Seed and damp granules can bridge over a hopper's outlet. This part turns slowly above the outlet and keeps them moving.

Datum: the outlet plate's top face, on the axis of rotation. A gearbox of Ø26 stands there, 32.2 mm high, on a Ø42 foot with screw heads on a 17 mm radius. Its shaft is Ø12, with a shoulder at 33.2 mm. Above that are two flats 9 mm apart, 2.8 mm long, and an M3 thread in the end for a screw and a Ø15 washer. The hopper's neck has an inner radius of 77 mm. Seed leaves through windows between 36 and 68 mm radius.

The gearbox turns at up to 75 rpm and slips at 3 N m. A trapped seed must not jam against the plate. Fertiliser is corrosive. 20,000 a year.

The gearbox stands in the way, so the stirrer has to reach over it and down to the windows. A strip bent to a U does that upside down: it is screwed to the shaft on top, with a leg hanging on each side.

I stamp and bend it from 3 mm stainless 304, 22 mm wide. This needs no weld and no coating, which grain would wear off.

The legs stand 53 to 56 mm from the axis, over the middle of the windows. They end 8.2 mm above the plate, so seed isn't ground against it. The neck stays 20 mm away.

If one leg catches, the clutch slips at 3 N m, which is about 55 N at the leg. The strip meets that push edge-on, which is its stiff direction. Beside the eye, 3 N m gives about 15 MPa in bending; a push at the leg's tip also twists the strip, with about 24 MPa.

The eye has two flats, 9.2 mm apart, to take the torque. The strip is 0.2 mm thicker than the flats are long, so the washer clamps it.

The part in OpenSCAD (millimetres):

```openscad
// Stirrer, drawn upside down with its legs up: z = 0 is its top face, which sits 36.2 above the outlet plate.

$fn = 96;
eps = 0.01;

STIRRER_T = 3;
STIRRER_HUB = [12, 9];

// A shaft's section with two flats.
module flatted(d, across) {
    intersection() {
        circle(d = d);
        square([2 * d, across], center = true);
    }
}

// A plan from y0 to y1, with its two lower corners of radius r.
module cup(half, y0, y1, r) {
    hull() {
        for (side = [-1, 1])
            translate([side * (half - r), y0 + r])
                circle(r);
        translate([-half, y0 + r])
            square([2 * half, y1 - y0 - r]);
    }
}

STIRRER_R = 56;
STIRRER_W = 22;
STIRRER_H = 28;

t = STIRRER_T;

difference() {
    rotate([90, 0, 90])
        linear_extrude(STIRRER_W, center = true)
            difference() {
                cup(STIRRER_R, 0, STIRRER_H, 2 * t);
                cup(STIRRER_R - t, t, STIRRER_H + eps, t);
            }
    translate([0, 0, -eps])
        linear_extrude(t + 2 * eps)
            flatted(STIRRER_HUB[0] + 0.2, STIRRER_HUB[1] + 0.2);
}
```
